Two 6204 ball bearings (20 × 47 × 14) carry the nose roller of a digging chain on a fixed pin. Something must keep their inner rings apart.
- Pin: 19.97 mm diameter, with a 3 mm grease outlet in its side, midway between the bearings.
- The roller has an inner shoulder 2.6 mm wide, bore 41 mm, between the outer rings. The inner rings must stand further apart than that, so that clamping them never squeezes the balls.
- The inner rings' faces reach out to 28.6 mm diameter.
- An M20 nut clamps the stack with about 20 kN.
- Grease from the pin must reach both bearings.
- It doesn't turn, and lies in grease behind seals.
- 40 a year.

What matters is thickness: more than 2.6 mm, with both faces parallel. Steel sheet of 3.04 mm gives that as it comes, 0.44 mm over the shoulder, so I cut the ring from S235 by laser and machine nothing. Tumbling takes off the burrs that would tilt a bearing.

The outside is 28.5 mm, just within the inner rings' faces, so once centred it can't rub on anything that turns. The bore is 22 mm, which leaves a 1 mm channel round the pin. Grease from the outlet runs round this channel and leaves through a 6 mm gap cut in the ring. The outlet therefore needn't line up with the gap.

Nothing in the ring's shape centres it, though. Left loose, it can lie 1 mm off, rest on the pin and shut the outlet. So lay it flush with the first bearing's inner ring, and hold it there with stiff grease while the second bearing goes on. Once the nut is tight, pump in grease until it shows at both seals.

The open ring still has about 238 mm² of face. At 20 kN that is 84 MPa, well under yield. It lies in grease and stays bare.

CAD program (CadQuery, mm):

```python
"""Grease ring. It parts the inner rings, and its gap lets the grease from the pin into both bearings."""

import cadquery as cq

GREASE_RING_T = 3.04  # wider than the roller's shoulder, so that the nose nuts clamp the inner rings without loading the balls
GREASE_RING = (28.5, 22, 6)

outer, inner, gap = GREASE_RING
result = (
    cq.Workplane("XY")
    .circle(outer / 2)
    .circle(inner / 2)
    .extrude(GREASE_RING_T)
    .cut(cq.Workplane("XY").box(outer, gap, GREASE_RING_T, centered=(False, True, False)))
)
```
